Ten times a year we need a ring that joins a robot's forearm tube to the socket of a joint. Take the socket's rim as zero. The socket is 68 mm in bore and 11 mm deep, in a housing 77 mm across, with six M3 x 8 countersunk screws coming in radially 4.2 mm below the rim; their heads lie 36.7 mm from the axis. A rubber band covers them in a seat that is open toward the rim. On the other side the tube, 76 mm outside and 70 mm inside, starts 6 mm above the rim. The joint must carry 35 N m of bending without play, and leads pass through the middle.

All surfaces are concentric, so the ring is turned from thick 6061-T6 tube, and only the screw threads need a jig.

The lower spigot is 67.9 mm across and 10.5 mm long. Being half a millimetre shorter than the socket, it leaves the flange to seat on the rim, which sets the arm's length and squareness. It is about 7 mm thick, so each M3 screw gets about 5 mm of thread.

The flange is 77 mm across and 6 mm thick: flush with the housing, it closes the open side of the band's seat.

The upper spigot is 69.8 mm across and 25 mm long, with 3 mm of wall, and is bonded into the tube. Under 35 N m the adhesive sees about 35,000 / (π x 35² x 25) ≈ 0.4 MPa, very little for a structural glue. Inside, a cone leads from 54 to 63.8 mm, so no step catches the leads there. The spigot's end does leave a ledge of about 3 mm in the tube, with only a 0.5 mm chamfer, so leads that come from the tube must be guided past it. The ring is anodised.

CAD program (CadQuery, mm):

```python
"""Small link end."""

import cadquery as cq

d = 77
port_d, port_deep, band, port_screw = 68, 11, 9, 3
hub_recess = 54
link_d, link_wall, cone = 76, 3, 6
LINK_LAP = 25
SLIP = 0.1


def spigot_threads(body):
    """The six radial threads of whatever enters a port."""
    thread = (
        cq.Workplane("YZ", origin=(port_d / 2, 0, 0.3 - band / 2))
        .circle(port_screw / 2)
        .extrude(-((port_d - hub_recess) / 2 + 1))
    )
    for k in range(6):
        body = body.cut(thread.rotate((0, 0, 0), (0, 0, 1), 30 + 60 * k))
    return body


spigot_r = (port_d - SLIP) / 2
lap_r = (link_d - 2 * link_wall - 0.2) / 2
bore_r = lap_r - 3
recess_r = hub_recess / 2
bottom, end = 0.5 - port_deep, cone + LINK_LAP

part = (
    cq.Workplane("XZ")
    .polyline([
        (recess_r, bottom + 0.5),
        (recess_r + 0.5, bottom),
        (spigot_r - 0.8, bottom),
        (spigot_r, bottom + 0.8),
        (spigot_r, 0),
        (d / 2, 0),
        (d / 2, cone - 0.4),
        (d / 2 - 0.4, cone),
        (lap_r, cone),
        (lap_r, end - 0.8),
        (lap_r - 0.8, end),
        (bore_r + 0.5, end),
        (bore_r, end - 0.5),
        (bore_r, cone),
        (recess_r, 0),
    ])
    .close()
    .revolve(360, (0, 0), (0, 1))
)

result = spigot_threads(part)
```
